- Hangs a glue-dispensing set under a robot's tool adapter. Datum: centre of the adapter's lower face; z down, y to the front.
- Adapter, 63 mm across: a 25 mm spigot, 4 mm long; four M6x16 screws on a 50 mm circle at 45°; a 6 mm dowel at x 25.
- The set mounts on an upright plane at y 38. All its screws are M4, in pairs at x ±13: air block at z 38.5 and needle valve at z 99, both screwed from the front; syringe holder at z 48.8, screwed from behind.
- Load: about 0.3 kg, centred near z 86, in any attitude of the tool. The needle's tip, at z 173, should shift by less than 0.1 mm.
- Splashes of adhesive. 1,000 a year.

Two faces at right angles with holes in them make a bent sheet. I take 5052-H32, which bends without cracking at a 7.2 mm inside radius, one and a half times its thickness.

The thickness is 4.76 mm. With the tool level, the upright leg, 44 mm wide, bends under 3 N by about 3 × 84³ / (3 × 70,000 × 395) = 0.02 mm at the load. Its slope there adds some 0.03 mm at the needle's tip, and the bending of the top about as much again. It also gives M4 nearly seven turns of thread, so air block and valve need no nuts. The holder's pair are 4.5 mm clearance holes.

The top is 63 by 50 mm, which leaves 7 mm from the M6 centres to the edge. Its 25 mm bore takes the spigot and is countersunk for an easy start, and a reamed hole takes the dowel. Four slots of 11 by 6 mm are cut in the leg.

CAD program (build123d, mm):

```python
"""Dispenser bracket. The origin is the centre of the adapter's upper face, 4 mm above the brief's datum; z points up and y to the back."""

import math
from build123d import *

CLEAR = {2: 2.4, 2.5: 2.9, 3: 3.4, 4: 4.5, 5: 5.5, 6: 6.6, 8: 9}
EDGE = 0.3
ISO_CIRCLE = 50
ISO_SCREW = 6
ISO_PIN = 6
ADAPTER_THICK = 4
BRACKET_PILOT = 25
BRACKET_THICK, BRACKET_BEND, BRACKET_FRONT, BRACKET_BACK, BRACKET_DROP = 4.76, 7.2, 38, 25, 110
BRACKET_WIDTH, BRACKET_HEAD = 44, 63
VALVE_X = 0
BRACKET_SLOT, BRACKET_SLOT_X, BRACKET_SLOT_Z = (11, 6), 12, (-62, -80, -92)
BRACKET_SLOTS = [(BRACKET_SLOT_X, BRACKET_SLOT_Z[0]), *((-BRACKET_SLOT_X, z) for z in BRACKET_SLOT_Z)]
AIR_BLOCK_Z, VALVE_Z, HEAD_SCREWS = -42.5, -103, 26
HOLDER_TOP = -48
HOLDER_HEIGHT = 9.525
HOLDER_Z = HOLDER_TOP - HOLDER_HEIGHT / 2
DOWN = (Align.CENTER, Align.CENTER, Align.MAX)


def polar(r, angle):
    return r * math.cos(math.radians(angle)), r * math.sin(math.radians(angle))


def on_circle(d, count, start=0):
    return [polar(d / 2, start + 360 * k / count) for k in range(count)]


def at_height(points, z):
    return [Pos(x, y, z) for x, y in points]


def drill(places, d, depth):
    with Locations(*places):
        Cylinder(d / 2, depth, align=DOWN, mode=Mode.SUBTRACT)


ISO_HOLES = on_circle(ISO_CIRCLE, 4, 45)
ISO_PIN_AT = [polar(ISO_CIRCLE / 2, 0)]


def on_bracket(z, stand_off=0):
    return [Pos(VALVE_X + side * HEAD_SCREWS / 2, -BRACKET_FRONT - stand_off, z) * Rot(90, 0, 0) for side in (-1, 1)]


top, t = -ADAPTER_THICK, BRACKET_THICK
with BuildPart() as part:
    with BuildSketch(Plane.YZ.offset(VALVE_X)) as profile:
        Polygon((0, top), (-BRACKET_FRONT, top), (-BRACKET_FRONT, -BRACKET_DROP), (t - BRACKET_FRONT, -BRACKET_DROP),
                (t - BRACKET_FRONT, top - t), (0, top - t), align=None)
        outer, inner = profile.vertices().sort_by_distance((-BRACKET_FRONT, top))[:2]
        fillet(inner, BRACKET_BEND)
        fillet(profile.vertices().sort_by_distance(outer)[0], BRACKET_BEND + t)
    extrude(amount=BRACKET_WIDTH / 2, both=True)
    with Locations((0, 0, top)):
        Box(BRACKET_HEAD, 2 * BRACKET_BACK, t, align=DOWN)
    drill(at_height(ISO_HOLES, top), CLEAR[ISO_SCREW], t)
    with Locations((0, 0, top)):
        CounterSinkHole(BRACKET_PILOT / 2, BRACKET_PILOT / 2 + EDGE, t, 90)
    drill(at_height(ISO_PIN_AT, top), ISO_PIN, t)
    with BuildSketch(Plane.XZ.offset(BRACKET_FRONT)):
        with Locations(*[(VALVE_X + x, z) for x, z in BRACKET_SLOTS]):
            SlotOverall(*BRACKET_SLOT)
    extrude(amount=-t, mode=Mode.SUBTRACT)
    drill(on_bracket(AIR_BLOCK_Z) + on_bracket(VALVE_Z), 4, t)
    drill(on_bracket(HOLDER_Z), CLEAR[4], t)

result = part.part
```
